A patrol robot's safety circuit board needs a closed housing low in the base, where spray and dust get in and it is -20 to 60 °C. The board is 128 x 96 x 1.6 mm, has screw holes at (±59, ±43) mm from its centre for 2.9 mm tapping screws, and needs 30 mm of free height above it. The housing hangs upright on the front faces of two square steel posts, 25.4 mm wide and 164 mm apart between centres, which have holes for 4.2 mm tapping screws 60 mm above and below the middle; a separate flat lid with the cable glands closes it on a gasket, held by 3.5 x 16 mm tapping screws. Complete, it weighs under 1 kg. We build 120 a year.

At 120 a year a mould wouldn't pay, so the box is printed in ASA, which stands weather and heat. Printed walls can seep between layers, so a coat of paint seals them.

It is printed on its floor, 156 x 108 x 46 mm with 3 mm walls. The board stands on four 8 mm posts, 10 mm up, and has 34 mm of room above it.

Four ears, 18 mm wide and 5 mm thick, reach out to the steel posts' screws. They are printed in one with the floor and the walls. The posts are drilled before they are welded into the frame, so their holes can lie about 1 mm off. The usual 4.5 mm holes would leave the 4.2 mm screws only 0.15 mm of play each way, so the ears have 6.5 mm holes, which give 1.15 mm. A 12 mm washer under each screw's head covers the hole.

The lid's screws go into solid corners at (±72, ±48) mm. Their pilot holes are blind, 14 mm deep, so no screw opens a path into the room. These corners stay nearly 3 mm clear of the board's ends.

The part in build123d (millimetres):

```python
"""Safety box, lying on its floor as it is printed. On the robot z = 0 rests on the steel posts' front faces, and x points up."""

from build123d import *

KEEL_Y = 82
BOX_L = 156
BOX_W = 108
BOX_H = 46
BOX_WALL = 3
BOX_EAR = 5
BOX_CORNERS = [(x, y) for x in (-72, 72) for y in (-48, 48)]
BOX_FEET = [(x, y) for x in (-60, 60) for y in (-KEEL_Y, KEEL_Y)]
BOX_FOOT_HOLE = 6.5  # the posts' holes may lie 1 mm off; a 12 mm washer covers each
SAFETY_Z = 10
SAFETY_HOLES = [(x, y) for x in (-59, 59) for y in (-43, 43)]
UP = (Align.CENTER, Align.CENTER, Align.MIN)
CUT = Mode.SUBTRACT


def rounds(d, z0, z1, at=((0, 0),), mode=Mode.ADD):
    """Upright cylinders in the part being built."""
    with Locations(*[(x, y, z0) for x, y in at]):
        Cylinder(d / 2, z1 - z0, align=UP, mode=mode)


def circles(d, at, mode=CUT):
    with Locations(*at):
        Circle(d / 2, mode=mode)


def box_plan(inset=0):
    with BuildSketch() as plan:
        RectangleRounded(BOX_L - 2 * inset, BOX_W - 2 * inset, 6)
        if inset:
            with Locations(*[(x * 1.08, y * 1.12) for x, y in BOX_CORNERS]):
                RectangleRounded(22, 22, 5, mode=CUT)
    return plan.sketch


with BuildPart() as box:
    extrude(box_plan(), BOX_H)
    with BuildSketch():
        with Locations(*[(x, 0) for x, _ in BOX_FEET[::2]]):
            SlotCenterToCenter(2 * KEEL_Y, 18, rotation=90)
        circles(BOX_FOOT_HOLE, BOX_FEET)
    extrude(amount=BOX_EAR)
    extrude(Pos(Z=BOX_WALL) * box_plan(BOX_WALL), BOX_H, mode=CUT)
    rounds(8, BOX_WALL, SAFETY_Z, SAFETY_HOLES)
    rounds(2.3, 1.5, SAFETY_Z, SAFETY_HOLES, CUT)
    rounds(2.8, BOX_H - 14, BOX_H, BOX_CORNERS, CUT)

result = box.part
```
